A game console's joystick must come apart just above the deck so that the lid can shut. This is the part the player takes off, together with the ball.

- Below: a steel stub with a flat end face 9 mm in diameter, 8 mm across two flats, and an M6 thread 9.5 mm deep. The stub can't turn.
- Above: a bought 35 mm ball with an M6 insert 12 mm deep. Its flat is 16.5 mm below its centre.
- Ball centre 50 to 55 mm above the stub's face.
- Load: 70 N sideways at the ball's centre.
- Removed and refitted by hand, without tools, at every outing; under half a minute each way.
- Handled constantly, so it must not rust or shed its finish.
- 4,000 needed yearly.

The piece is a plain shaft with a thread at each end, turned from 11SMnPb30 bar in two chuckings and chromed.

The shaft is 9 mm in diameter, to match the stub, and 36 mm long, which puts the ball's centre 52.5 mm above the joint. Bending at its foot is 70 x 52.5 / 71.6 = 51 MPa.

The threads are the weak sections, with a 4.6 mm relief behind each shoulder. Screwed home, the lower shoulder bears at about 4 mm from the axis, so the stud sees a pull of 3,675 / 4 = 920 N, or 55 MPa, plus slight bending. Left loose, the stud would carry the whole moment at about 385 MPa, so the player must tighten it fully.

The lower stud is 8 mm long: eight turns, and short of the 9.5 mm thread's end, so the shoulder always seats. The upper one is 10 mm and is fixed in the ball with thread locker. Without it the ball could unscrew first and leave the shaft standing on the stub, and the lid would not shut. All ends are chamfered for easy starting.

The model, in CadQuery:

```python
"""Stick top. Heights are from the stick's pivot, 11.5 mm below the stub's end face."""

import cadquery as cq

EDGE = 0.3
PITCH, RELIEF_W = {3: 0.5, 5: 0.8, 6: 1}, 1.5  # coarse threads, and the groove that they run out in
BALL_Z = 64
BALL_FLAT = 16.5
SHAFT_D = 9
SEAM_Z = 11.5
STICK_THREAD = 6
TOP_STUD = 8
BALL_STUD = 10


def rod(d, start, end):
    """A round feature along z, of diameter d, from start to end."""
    return cq.Workplane("XY", origin=(0, 0, start)).circle(d / 2).extrude(end - start)


def stud(d, shoulder, tip):
    """A threaded end along z, with a relief at its shoulder and a chamfered tip."""
    way, lead = (1 if tip > shoulder else -1), 0.6 * PITCH[d]
    thread_start = shoulder + way * RELIEF_W
    relief = rod(d - 1.4 * PITCH[d], shoulder, thread_start)
    thread = rod(d, thread_start, tip).faces(">Z" if way > 0 else "<Z").edges().chamfer(lead)
    return relief.union(thread)


top = (
    rod(SHAFT_D, SEAM_Z, BALL_Z - BALL_FLAT)
    .edges("%CIRCLE")
    .chamfer(EDGE)
    .union(stud(STICK_THREAD, SEAM_Z, SEAM_Z - TOP_STUD))
    .union(stud(STICK_THREAD, BALL_Z - BALL_FLAT, BALL_Z - BALL_FLAT + BALL_STUD))
)

result = top
```
